This part seals each end of an electronics housing that works at 300 m, under 3.0 MPa. Distances are from the tube's end. The tube is 114 mm outside and bored to 105.5 mm for 27 mm; its first 7 mm are relieved to 106.9 mm, and it is back to size at 9 mm. Two opposite 3.4 mm holes, 4 mm in, take M3 screws that stop the end from sliding out. On the outside a flat cap or a dome's ring is held by six M3 on a 116 mm circle, the nearest 30° round from those two screws, with up to 7 mm of screw to engage; the cap has a pilot of 87.8 mm, 2 mm deep. Inside the rear one, a 103 mm bulkhead is fixed by four M3 on a 95 mm circle, 45° round from the same two, and brings heat from the speed controllers, which must reach the water. The surroundings allow 130 mm across. Make 160 a year.

Heat and pressure both point to aluminium, so I turn it from thick 6061 tube and anodise it. The spigot is 105.4 mm and 26 mm long. Two grooves for 3 mm O-rings sit 13.5 and 20.5 mm in, on the tube's true bore and past its relief. They leave 2.4 mm, which squeezes the rings by 20%.

The sea presses the flange onto the tube's end with 3.0 MPa x 10,200 mm², about 31 kN. Over the end face that is 29 MPa, so the two lock screws only have to hold it at the surface.

The brim is 126 mm across and 10 mm thick, enough thread for the cap's screws. Its face has a groove 1.5 mm deep for a 2 mm O-ring, squeezed by 25%. The 88 mm opening takes the pilot. The spigot's end face meets the bulkhead and takes its heat. The four threads there pass 1.3 mm inside the inner groove's root, so they are drilled in a jig.

The model, in build123d:

```python
"""Main flange."""

from math import cos, radians, sin
from build123d import *

PITCH = {2: 0.4, 2.5: 0.45, 3: 0.5, 4: 0.7, 5: 0.8, 6: 1.0, 8: 1.25, 10: 1.5}
LEAD_IN = 0.5
MAIN_BORE = 104
SKIM = 1.5
MAIN_FLANGE = dict(bore=MAIN_BORE + SKIM, od=126, circle=116, inside=88, face_ring=95)
FLANGE_T = 10
SPIGOT = 26
SPIGOT_PLAY = 0.1
LOCK_AT = 5
GROOVE_W = 4
GROOVE_DEPTH = 2.4
GROOVE_AT = (13.5, 20.5)
FACE_CORD, FACE_GROOVE_W, FACE_GROOVE_DEPTH = 2, 2.7, 1.5
CAP_SCREWS = 6
BULKHEAD_CIRCLE = 95
DOWN = (Align.CENTER, Align.CENTER, Align.MAX)
SIDES = (1, -1)


def frame(origin, z, x=None):
    """A place by its origin and the way its z axis points."""
    return Location(Plane(origin=origin, x_dir=x, z_dir=z))


def circle_of(count, diameter, start=0):
    return [(diameter / 2 * cos(radians(start + 360 * i / count)), diameter / 2 * sin(radians(start + 360 * i / count))) for i in range(count)]


def outline(corners, plane=Plane.XY):
    """A sketch from corners (x, y) or (x, y, radius)."""
    turn = sum(a[0] * b[1] - a[1] * b[0] for a, b in zip(corners, corners[1:] + corners[:1]))
    with BuildSketch() as sketch:
        Polygon(*[c[:2] for c in (corners if turn > 0 else corners[::-1])], align=None)
        for x, y, r in (c for c in corners if len(c) > 2 and c[2]):
            fillet(sketch.vertices().sort_by_distance((x, y, 0))[0], r)
    return plane * sketch.sketch


def turned(profile, mode=Mode.ADD):
    """Revolves a profile of (radius, z) corners about z."""
    revolve(outline(profile, Plane.XZ), Axis.Z, mode=mode)


def holes(diameter, depth, places, z=0):
    """Holes that run down from each place: a point (x, y) at height z, or a Location."""
    with Locations(*[p if isinstance(p, Location) else (*p, z) for p in places]):
        Cylinder(diameter / 2, depth, align=DOWN, mode=Mode.SUBTRACT)


def tapped(size, depth, places, z=0):
    """Blind threads, drilled three pitches deeper."""
    holes(size, depth, places, z)
    holes(size - PITCH[size], depth + 3 * PITCH[size], places, z)


def flange(bore, od, circle, inside, face_ring, tray=False):
    """The tube's end is z = 0; the spigot points to -z. Its grooves squeeze the radial O-rings by 20% and the face O-ring by 25%."""
    r, root = (bore - SPIGOT_PLAY) / 2, bore / 2 - GROOVE_DEPTH
    grooves = [p for z in reversed(GROOVE_AT) for p in ((r, -z - GROOVE_W / 2), (root, -z - GROOVE_W / 2), (root, -z + GROOVE_W / 2), (r, -z + GROOVE_W / 2))]
    groove_r = (face_ring + FACE_CORD) / 2
    with BuildPart() as part:
        turned([(inside / 2, -SPIGOT), (r - LEAD_IN, -SPIGOT), (r, -SPIGOT + LEAD_IN), *grooves, (r, 0), (od / 2, 0), (od / 2, FLANGE_T - LEAD_IN),
                (od / 2 - LEAD_IN, FLANGE_T), (inside / 2 + LEAD_IN, FLANGE_T), (inside / 2, FLANGE_T - LEAD_IN)])
        with BuildSketch(Plane.XY.offset(FLANGE_T)):
            Circle(groove_r + FACE_GROOVE_W / 2)
            Circle(groove_r - FACE_GROOVE_W / 2, mode=Mode.SUBTRACT)
        extrude(amount=-FACE_GROOVE_DEPTH, mode=Mode.SUBTRACT)
        holes(3, FLANGE_T, circle_of(CAP_SCREWS, circle, 30), FLANGE_T)
        tapped(3, 5, [frame((s * r, 0, 1 - LOCK_AT), (s, 0, 0)) for s in SIDES])
        if tray:
            tapped(3, 7, [frame((x, y, -SPIGOT), (0, 0, -1)) for x, y in circle_of(4, BULKHEAD_CIRCLE, 45)])
    return part.part


result = flange(**MAIN_FLANGE, tray=True)
```
